- Job: stiffen an upright plate that holds one end of a suspension pivot, by leading its side load into a long frame wall.
- Datum: top of the steel floor plate, with y measured from the pivot's axis. The pivot is 52.3 mm up.
- The pivot plate is 9.5 mm thick and 84 mm high, and runs from y -44 to +23. The wall is parallel to it; 56.65 mm lie between their faces.
- The floor plate is 12.7 mm thick. A 9 mm hole goes through it midway between those faces, at y -31, to locate the part.
- A keeper on the pivot plate reaches to y -23. Its screws, at y ±14 and 72 mm up, are driven through 14 mm holes in the wall, and must stay reachable.
- Load: 1.5 kN sideways at the pivot, either way, when a wheel scrubs or is struck.
- All three neighbours are structural steel and are welded together, then painted.
- 600 a year.

A flat web across the gap takes the side load in its own plane, which is the stiffest way and needs no bends. It is laser-cut from 6.35 mm S355, so it welds to its neighbours without trouble.

The web is 56.45 mm wide, 0.2 less than the gap, so it drops in between plates that are already standing. It is 62 mm high and so ends about 10 mm above the pivot's axis: it meets the force at the force's own height, and the pivot plate only has to bridge the 31 mm between axis and web. Even if the floor takes the whole load, the web's foot sees 1,500 / (56.45 x 6.35) = 4 MPa of shear and 1,500 x 52.3 / (6.35 x 56.45² / 6) = 23 MPa of bending, against a yield of 355 MPa, so stiffness and weld length matter here, not strength.

One peg, 6.2 mm wide and 10 long, points down into a drilled hole in the floor and fixes the place for welding. With the web's middle at y -31, its face is 5 mm clear of the keeper and the screwdriver's path stays open.

The model, in CadQuery:

```python
"""Gusset, drawn flat: x runs across the gap from its middle, y up from the floor's top, and z through the plate, from the brief's y -27.8 to -34.2."""

import cadquery as cq

IN1_4 = 6.35
IN3_8 = 9.53
INNER_X = 157
CROSS_H = 62
PEG_H, PEGS = 10, {IN1_4: (6.2, 9), IN3_8: (8.6, 13)}  # a plate's pegs by its thickness: their width, and the floor's drilled hole
TAB_PLAY = 0.2
CHEEK_X = 220

plate = cq.Workplane("XY").box(
    CHEEK_X - INNER_X - IN1_4 - TAB_PLAY, CROSS_H, IN1_4, centered=(True, False, False)
)
peg = (
    cq.Workplane("XY", origin=(0, -PEG_H, 0))
    .box(PEGS[IN1_4][0], PEG_H, IN1_4, centered=(True, False, False))
)

result = plate.union(peg)
```
